As a robot's lifting plate rises 61 mm, two sliding guides keep it from shifting sideways. Design the moving half, which hangs from the 16 mm thick plate in a 20 mm hole. It slides in a dry bush of 25 mm bore and 50 mm length, fixed in the frame, whose top edge is 7 mm below the plate's underside when the plate is down. The bush must be filled over its full length at every height. There is 150 mm of free depth below the lowered plate. Braking and the lift's linkage push sideways with about 0.85 kN on each guide. The air is dry but dusty, and 600 are wanted each year.

At full height the bush's lower edge is 7 + 50 + 61 = 118 mm below the plate, so the post must reach further than that. I make it 122 mm long under its shoulder.

It is turned from 42CrMo4, hard enough to run in a dry bush, and blackened. The running diameter is 24.96 mm, 0.04 under the bore. With the plate up, the force acts 68 mm from the bush: 850 × 68 / 1,530 = 38 MPa, so stiffness and the bush set the diameter, not strength.

The upper end steps down to a 20 mm spigot, and the shoulder squares the post to the plate. The spigot is 15.5 mm long, half a millimetre short of the plate's thickness, so a washer under the M10 screw clamps the plate. The thread is 22 mm deep. A long chamfer at the free end finds the bush when the plate is lowered on.

CAD program (CadQuery, mm):

```python
"""Guide post. Its shoulder lies at z = 0; it hangs along +Z from the carrier, and fills its bush at the top of the stroke too."""

import cadquery as cq

RUN = 0.04
STROKE = 60
GUIDE_D = 25
GUIDE_BLOCK = (43, 60, 60)
GUIDE_SPIGOT_D = 20
GUIDE_GAP = 2
CARRIER_T = 16


def turned(profile):
    """A solid of revolution about Z from (radius, z) points."""
    return cq.Workplane("XZ").polyline(profile).close().revolve(360, (0, 0, 0), (0, 1, 0))


POST_L, POST_SPIGOT, POST_THREAD = GUIDE_GAP + GUIDE_BLOCK[2] + STROKE, CARRIER_T - 0.5, 22
POST_PROFILE = [(0, -POST_SPIGOT), (GUIDE_SPIGOT_D / 2 - 0.6, -POST_SPIGOT), ((GUIDE_SPIGOT_D - RUN) / 2, 0.6 - POST_SPIGOT), ((GUIDE_SPIGOT_D - RUN) / 2, 0),
                ((GUIDE_D - RUN) / 2, 0), ((GUIDE_D - RUN) / 2, POST_L - 3), (GUIDE_D / 2 - 1.5, POST_L), (0, POST_L)]

result = turned(POST_PROFILE).faces("<Z").workplane(origin=(0, 0, 0)).hole(10, POST_THREAD)
```
